Two of these scrape oil from the two faces of a skimmer belt, so we need 3,000 a year. Section datum: the floor of a notch in the trough's side wall, at the middle of the wall's thickness.

The wall is 1 mm thick and the notch 56.6 long. The trough's underside is 19 below the notch floor. The belt's face is vertical, 29 from the wall's middle, 50.8 wide and centred on the notch, and moves down at 3.5 m/min. Oil must land in the pocket between the wall and a second wall 24 away.

The belt can pull only about 11 N in all, so press lightly. Operators take the part off by hand, without tools, to clean it. Mineral oil and coolant, warm.

Light pressure along the whole edge, with no springs or screws, suggests a rubber blade that presses by its own bending. I use nitrile, 90 Shore A, because it stands oil. The section is constant, so it is extruded and cut to 56 mm, which covers the belt with over 2 mm to spare at each side.

The blade is 4 mm thick and leans up toward the belt at 60°. Free, its edge reaches 5 mm past the belt's face; bent back, it presses with an estimated 1.5 N (3 × 20 N/mm² × 299 mm⁴ × 5 mm / (39 mm)³), to be tested. On steel wiped nearly dry, where friction can come near 1, two blades then take some 3 of the belt's 11 N. A 6 mm blade would press with about 4 N; two would take some 8 N, and the belt might slip. The radius under the gutter is 3 mm, because 5 does not fit on a 4 mm edge. The bevel faces up, so a sharp 35° edge meets the oil. Oil runs down the blade into a gutter and drips from its ends into the pocket.

The clip straddles the wall with a 1.2 mm slit. A bead narrows the slit to 0.7 mm and pinches the sheet. The outer leg reaches down and hooks under the trough, and it can be unhooked by hand.

The part in build123d (millimetres):

```python
"""Wiper. In its free shape, about the notch's floor: a clip that hooks under the trough, a gutter that drips into the pocket, and a blade."""

from math import radians, sin
from build123d import *

SHEET = 1.5
FOOT_W = 76
TROUGH_T = 1
STANDOFF_L = 8
TROUGH_W = FOOT_W - 2 * (SHEET + STANDOFF_L - TROUGH_T)
NOTCH_Z = 19
WIPER_L, WIPER_T, WIPER_RISE, WIPER_PRELOAD = 56, 4, 24, 5  # 90 Shore A: about 1.5 N on the belt; 6 thick would press with 4 N
BLADE_ANGLE, EDGE_ANGLE = 60, 35  # bent back by the belt, the blade keeps 15 degrees of relief under its edge
GUTTER_DEPTH, GUTTER_R = 6, 2.5
CLIP_T, CLIP_SLIT, CLIP_GRIP, BEAD_R, HOOK_L = 4, 1.2, 0.3, 1.5, 3

slit, toe = CLIP_SLIT / 2, -NOTCH_Z - CLIP_T
back, leg = -slit - CLIP_T, slit + WIPER_T
edge, down = Vector((TROUGH_W - TROUGH_T) / 2 + WIPER_PRELOAD, WIPER_RISE), Vector(-1, 0).rotate(Axis.Z, BLADE_ANGLE)
shoulder = edge + down.rotate(Axis.Z, -EDGE_ANGLE) * WIPER_T / sin(radians(EDGE_ANGLE))  # the bevel faces up
gutter = shoulder - down * (shoulder.Y + GUTTER_DEPTH) / down.Y
knee = edge - down * (edge.Y + GUTTER_DEPTH + WIPER_T) / down.Y
with BuildPart() as wiper:
    with BuildSketch():
        with BuildLine():
            FilletPolyline(edge, shoulder, gutter, (leg, gutter.Y), (leg, WIPER_T), (back, WIPER_T), (back, toe), (0, toe), radius=GUTTER_R)
            FilletPolyline((0, toe), (HOOK_L, -NOTCH_Z), (-slit, -NOTCH_Z), (-slit, 0), (slit, 0), (slit, gutter.Y), radius=0.5)
            FilletPolyline((slit, gutter.Y), (slit, knee.Y), knee, edge, radius=3)  # has to fit on an edge as long as WIPER_T
        make_face()
        with Locations((TROUGH_T - slit - CLIP_GRIP + BEAD_R, gutter.Y)):
            Circle(BEAD_R)  # the bead that pinches the wall
    extrude(amount=WIPER_L / 2, both=True)

result = wiper.part
```
